- Front plate of an outdoor camera housing, with the window, its wiper, two lamps and a daylight sensor.
- Datum: centre of the housing tube, 94 × 92 mm outside with 10 mm corners and 4 mm walls. A foam ring, squeezed to 1 mm, lies between tube and plate.
- One M3 screw enters through the tube's top and one through its bottom, 6 mm behind the plate's rear face.
- Camera axis 8 mm below the datum. The 42 mm barrel ends 1 mm ahead of the plate's rear face, and its clear opening is 34 mm.
- Window: 50.8 × 2 mm glass.
- Wiper: arm 54 mm long, sweeping 95° from upright; motor 12 mm across, held by its M8 × 1.25 threaded neck.
- Lamps 16 mm and sensor 9 mm across, 2.5 mm deep, with 4 mm studs.
- Rain, sun.
- 120 a year.

The wiper's place comes first. Its hole, tapped M8 to hold the motor's neck, is 33 mm to the right of the centre and 23 mm below it, seen from the front. From there the far side of the 34 mm opening is 53 mm away, within the 54 mm arm, and lies between 38 and 94° of the sweep. Parked upright, the blade stands clear of the glass.

The plate is milled from 6061-T6, since pockets, bores and spigot all need depth. The front is 4 mm thick. The glass sits flush in a 51 mm seat, 2 mm deep, and so stays 1 mm off the barrel, which has 2 mm all round in its 46 mm hole.

Lamps and sensor lie flush in 2.5 mm pockets with small holes for their studs: the lamps above the window, the sensor opposite the wiper.

Behind, a 10 mm spigot plugs the tube with 0.2 mm of play. It is hollowed to 2.5 mm walls, except for two bosses that give the M3 screws 7 mm of thread.

CAD program (CadQuery, mm):

```python
"""Day face. The origin is on the tube's centre line, in the plate's rear face; seen from the front, x runs right, y up and z toward the viewer."""

import cadquery as cq

TUBE_L = 118
TUBE_W = 94
TUBE_H = 92
TUBE_R = 10
TUBE_WALL = 4
FACE_T = 4
PLUG_L = 10
PLUG_PLAY = 0.2
PLUG_WALL = 2.5
PLUG_BOSS = 7
END_SCREW_X = 53
OPTIC_Z = -8
OPTIC_HOLE = 46
PANE_D = 51
PANE_SEAT = 2
SPOT_LAMPS = [(-18, 32), (18, 32)]
SPOT_LAMP_D = 16
LIGHT_SENSOR_SPOT = (-35, -25)
WIPER_SPOT = (33, -23)


def end_plate(thickness):
    """A plate with a spigot that plugs the camera tube, tapped above and below."""
    width, height, radius = TUBE_W - 2 * (TUBE_WALL + PLUG_PLAY), TUBE_H - 2 * (TUBE_WALL + PLUG_PLAY), TUBE_R - TUBE_WALL
    plate = cq.Workplane("XY").rect(TUBE_W, TUBE_H).extrude(thickness).edges("|Z").fillet(TUBE_R)
    spigot = cq.Workplane("XY").rect(width, height).extrude(-PLUG_L).edges("|Z").fillet(radius)
    pocket = (
        cq.Workplane("XY")
        .rect(width - 2 * PLUG_WALL, height - 2 * PLUG_WALL)
        .extrude(-PLUG_L)
        .pushPoints([(0, height / 2), (0, -height / 2)])
        .rect(16, 2 * PLUG_BOSS)
        .cutBlind(-PLUG_L)
    )
    pocket = pocket.edges("|Z").filter(lambda e: abs(e.Center().x) > 10).fillet(5)
    pocket = (
        pocket.edges("|Z")
        .filter(lambda e: abs(e.Center().x) < 10 and abs(e.Center().y) > height / 2 - PLUG_BOSS + 1)
        .fillet(4.2)
    )
    screws = (
        cq.Workplane("XZ", origin=(0, 0, END_SCREW_X - TUBE_L / 2))
        .circle(3 / 2)
        .extrude(TUBE_H / 2, both=True)
    )
    return plate.union(spigot.cut(pocket).cut(screws))


def camera_face():
    return (
        end_plate(FACE_T)
        .faces(">Z")
        .workplane(origin=(0, 0, FACE_T))
        .pushPoints([(0, OPTIC_Z)])
        .cboreHole(OPTIC_HOLE, PANE_D, PANE_SEAT)
    )


result = (
    camera_face()
    .faces(">Z")
    .workplane(origin=(0, 0, FACE_T))
    .pushPoints(SPOT_LAMPS)
    .cboreHole(4.5, SPOT_LAMP_D + 0.2, 2.5)
    .pushPoints([LIGHT_SENSOR_SPOT])
    .cboreHole(4.5, 9.2, 2.5)
    .pushPoints([WIPER_SPOT])
    .hole(8)
)
```
